- Needed: 2 a year, one in each battery-driven robot.
- It holds two lead-acid batteries down on a floor plate.
- The batteries stand side by side, 212 mm wide together, with level tops. Each weighs 17.3 kg.
- Two upright M6 rods stand at ±114 mm from the middle of the pair, and end 23 mm above the battery tops. Nuts run on them above and below.
- A 3 mm sponge strip, 30 mm wide, lies between this part and the batteries and is squeezed to 2.4 mm.
- Worst load: the robot upside down in transport, when both batteries hang on it with 340 N.
- Dry, indoors. The batteries slide out underneath it.

This is a beam on two rods. With 340 N spread over 212 mm, the middle sees 170 × (114 − 53) = 10.4 N m.

A flat bar 30 mm wide and 6 mm thick has a section modulus of 180 mm³, so the stress is 58 MPa. That is easy for 6061-T6. At 3 mm it would be 230 MPa, close to yield.

The bar is 252 mm long, which leaves 12 mm beyond each rod's centre. The 6.6 mm holes let it drop over both rods without binding. Its width matches the sponge strip, and the 5 mm corners keep it from catching a hand or a lead. It is laser-cut from plate and drilled in a jig, with no bends. With its nuts it ends about 14 mm above the batteries, inside the rods' length.

CAD program (CadQuery, mm):

```python
"""Battery strap."""

import cadquery as cq

CLEARANCE = {2: 2.4, 2.5: 2.9, 3: 3.4, 4: 4.5, 5: 5.5, 6: 6.6, 8: 9}
STRAP_Y = 114
STRAP_T = 6

result = (
    cq.Workplane("XY")
    .rect(30, 2 * (STRAP_Y + 12))
    .extrude(STRAP_T)
    .edges("|Z")
    .fillet(5)
    .faces(">Z")
    .workplane(origin=(0, 0, STRAP_T))
    .pushPoints([(0, -STRAP_Y), (0, STRAP_Y)])
    .hole(CLEARANCE[6])
)
```
